Beside the picking head a suction fan pulls leaves out of the crop. Please design the side that closes its casing and carries its motor.

From the fan's axis, u rearward and v up: the inside of the casing's 2 mm rim reaches u -190, v 190 and v -180. Its front corners have radii of about 185 mm (upper) and 175 mm (lower), and its upper rear corner, at u 180, 130 mm. The outlet runs back to u 520 between v -180 and 40. Three posts with M8 threads end level with the rim, at (22, 202), (10, -192) and (400, 52).

The hydraulic motor weighs 3.8 kg and has an 82.5 mm spigot and two M10 bolts at u ±53. It turns a 320 mm fan wheel at 2,000 rpm with 35 N m. The motor stands out 110 mm from the cover, and the fan wheel, 3.6 kg, reaches 72 mm into the casing. A beam of the frame runs 44 mm outside the cover, its underside at v 225. With the machine down, the rear tyre stands 179 mm outside the cover and reaches up to v 175; the machine can raise itself by 600 mm. Hirers must be able to clear a blockage. Wet leaves, hosing. 600 a year, for left and right.

Closing a flat rim and holding a motor square to it takes one flat plate. I laser cut it from 6 mm S355 and paint it. It follows the casing 8 mm outside the rim, so a small error in the welded casing leaves no gap.

At the three posts the outline grows into round ears, 60 mm across, with 9 mm holes for M8 bolts. Undo three bolts and the cover comes away with motor and fan wheel, which opens the casing for clearing. This does not work with the machine down: the fan wheel must come out 72 mm, and the tyre leaves the motor only 179 - 110 = 69 mm. So first raise the machine by 450 mm, stop the engine, take the key and prop the frame. Cover, motor and fan wheel weigh 9.9 + 3.8 + 3.6 = 17 kg, so one person holds them while another takes out the last bolt. Let them down 10 mm before drawing them out, as the upper ear reaches v 232 and would catch the beam. A label on the cover must tell hirers all this.

An 83 mm hole centres the motor's spigot. Its two M10 bolts screw into threads in the plate, so no loose nuts stand in the air stream. Six millimetres give four turns. That is enough here if the bolts are tightened to 25 N m, not the usual 49. The motor's torque puts only 35 / 0.106 = 330 N across each bolt, which friction holds with 330 / 0.15 = 2.2 kN of clamping. 25 N m gives about 12 kN, and the threads strip at about 30 kN.

The plate has no bends and no countersinks, so turned over it fits the other side of the machine.

CAD program (CadQuery, mm):

```python
"""Low fan cover. x runs rearward from the machine's front axle, z up from the ground and y across from the plate's middle; the fan's axis is at x 3000, z 1225."""

import cadquery as cq

MOTOR_BOLTS = 106
LOW_FAN_AT = (3000, 1225)
LOW_FAN_R = 190
FAN_COVER = 6
FAN_STUDS = [(22, LOW_FAN_R + 12), (10, -LOW_FAN_R - 2), (400, 52)]

(x, z), r = LOW_FAN_AT, LOW_FAN_R + 10

plate = (
    cq.Workplane("XZ", origin=(x, 0, z))
    .moveTo(520, -r + 10)
    .lineTo(520, 50)
    .lineTo(r - 10, 50)
    .lineTo(r - 10, r - 140)
    .tangentArcPoint((-140, 140))
    .lineTo(-5, r)
    .tangentArcPoint((-(r - 5), -(r - 5)))
    .lineTo(-r, -5)
    .tangentArcPoint((r - 15, -(r - 15)))
    .close()
    .extrude(FAN_COVER / 2, both=True)
)
studs = (
    cq.Workplane("XZ", origin=(x, 0, z))
    .pushPoints(FAN_STUDS)
    .circle(60 / 2)
    .extrude(FAN_COVER / 2, both=True)
)

result = (
    plate.union(studs)
    .faces("<Y")
    .workplane(origin=(x, 0, z))
    .hole(83)
    .polarArray(MOTOR_BOLTS / 2, 0, 360, 2)
    .hole(10)
    .pushPoints(FAN_STUDS)
    .hole(9)
)
```
